We need the inner sleeve on which a delivery robot's damper swings. The damper's top eye has a bore of 16.06 mm and is 65.4 mm long. It hangs between two frame tubes whose facing sides are nominally 70 mm apart; after welding, expect anything from 66 to 74 mm. A 12 mm shoulder screw runs through both tubes and the sleeve, and clamps the stack with about 10 kN. Shim packs, 24 mm across, can be built up from 0 to 4 mm at each end. The eye turns a few degrees with every bump and must never be pinched. Peak load across the pin is 9 kN. The place is wet and salty. We use 120 a year.

The clamp force has to pass through the sleeve, so that the eye stays free. I make it 66 mm long: 0.6 mm more than the eye, and 4 mm less than the nominal gap. With 2 mm of shims at each end it fits the drawing, and with 0 to 4 mm it fits any gap from 66 to 74 mm.

The outside is 16 mm for the eye and the bore 12.2 mm for the screw. Drawn precision tube of 16 x 2 mm comes close, but its outside may be 0.08 mm over size, and the eye leaves only 0.06 mm. So I take ground bar of 16 mm h9, which is at most 0.043 mm under size and never over: it runs in the eye with 0.06 to 0.10 mm of play. The lathe drills it 12.2 mm through, faces it to length and chamfers the ends. The chamfers leave 69 mm² of end face, so 10 kN gives 144 MPa, below the roughly 205 MPa at which soft 304 yields. In the eye, 9 kN over 16 x 65.4 mm is 9 MPa. Stainless steel keeps the running surface smooth in salt, where plating would wear through.

CAD program (CadQuery, mm):

```python
"""Damper sleeve."""

import cadquery as cq

SLEEVE_D = 16
SLEEVE_BORE = 12.2
BULKHEAD_Y = 75  # outer face from the axle
SHIM_T = 2  # each sleeve lies between two shim packs of 0 to 4, chosen to suit its welded fork
TUBE = 40
DAMPER_SLEEVE = 2 * (BULKHEAD_Y - TUBE - SHIM_T)


def turned(*profile):
    """A body of revolution about z from (diameter, z) corners."""
    return (
        cq.Workplane("XZ")
        .polyline([(d / 2, z) for d, z in profile])
        .close()
        .revolve(360, (0, 0, 0), (0, 1, 0))
    )


length = DAMPER_SLEEVE

result = turned(
    (SLEEVE_BORE, 0),
    (SLEEVE_D - 0.6, 0),
    (SLEEVE_D, 0.6),
    (SLEEVE_D, length - 0.6),
    (SLEEVE_D - 0.6, length),
    (SLEEVE_BORE, length),
)
```
